The battery of a garden robot slides into a bay from the rear. The bay's mouth has to be closed against rain, and the owner has to open it by hand about once a year. Distances are from the mouth's face, outward positive.

- Mouth: 77.2 mm wide and 44.2 mm high, corners about R3.6, in a plastic wall about 2.5 mm thick.
- Battery: 380 g, 72 x 40 mm, its rear face at −4 mm. It must not rattle.
- A rigid strap, 40 mm wide, bears on the outside at 2.4 mm, from 3 mm above the mouth's middle upward. It keeps the closure in place.
- Room outside: 15 mm.
- Outdoors all year, from frost to summer heat.
- 30,000 a year.

One piece of rubber can seal, cushion and still be pulled out by hand, so no separate gasket is needed. EPDM stays elastic outdoors.

It is a plug with a flange. The plug is about 0.6 mm larger than the mouth on every side and is squeezed as it goes in, which makes the seal. Its leading edge tapers so that it finds the mouth. The middle is hollowed from inside, which leaves a soft rim about 3 mm thick that can give.

The flange is 2.4 mm thick, 81 x 48 mm, and stops the plug at the right depth; its back is where the strap bears. Inside, two upright ribs reach to −4 mm, just onto the battery's face. They stand 16 mm either side of the middle, behind the strap's 40 mm width, so from 3 mm above the middle upward the battery's push has something rigid behind it; lower down there is only the soft flange. At −4 mm the ribs touch the battery without any squeeze, and a battery or a rib that is a few tenths of a millimetre short would leave the battery free to rattle. So each rib has a crest, 1.6 mm wide, that reaches 1 mm further, to −5 mm, and is squeezed when the strap is on. It runs from 3 mm above the middle, where the strap begins, to 18 mm, just short of the battery's top edge.

Outside, a rib 28 mm long stands out to 9 mm as a grip. It lies across the middle, just below the strap. The piece is pressed in a two-part mould that parts at the flange.

The model, in OpenSCAD:

```openscad
// Bay cap. Built along z, which points to the rear; it seals the bay's mouth, and its ribs cushion the pack.

$fn = 96;

BAY_HALF = 38;
BAY_HEIGHT = 43;
BAY_FLANGE = 2.4;

mouth = oblong(-BAY_HALF, BAY_HALF, BAY_HEIGHT / 2, 3);

function oblong(x0, x1, half, radius) = [x0, x1, half, radius];

// A drafted block: the oblong, grown outward at each level [z, grow].
module tapered(shape, levels) {
    radius = shape[3];
    post = concat(
        [[0, levels[0][0]]],
        [for (level = levels) [radius + level[1], level[0]]],
        [[0, levels[len(levels) - 1][0]]]
    );
    hull()
        for (x = [shape[0] + radius, shape[1] - radius], y = [-1, 1] * (shape[2] - radius))
            translate([x, y, 0])
                rotate_extrude()
                    polygon(post);
}

// A drafted rib along z between two points [x, y].
module rib(a, b, root, tip, width = 1.6) {
    translate([a[0], a[1], 0])
        rotate([0, 0, atan2(b[1] - a[1], b[0] - a[0])])
            tapered(oblong(0, norm(b - a), width / 2, 0.5),
                    [[root, abs(tip - root) * tan(0.6)], [tip, 0]]);
}

module plug() {
    difference() {
        union() {
            tapered(mouth, [[0, 2.6], [BAY_FLANGE, 2.4]]);
            tapered(mouth, [[1, 1.25], [-2.6, 1.2], [-3.8, 0.2]]);
        }
        tapered(mouth, [[0, -2], [-5, -1.9]]);
    }
    for (x = [-16, 16])
        rib([x, -BAY_HEIGHT / 2 + 1], [x, BAY_HEIGHT / 2 - 1], 1, -4, 2);
    rib([-14, 0], [14, 0], 1, 9, 2.2);
    for (x = [-16, 16])
        rib([x, 3], [x, 18], -3, -5);  // crests, squeezed between the pack and the strap
}

plug();
```
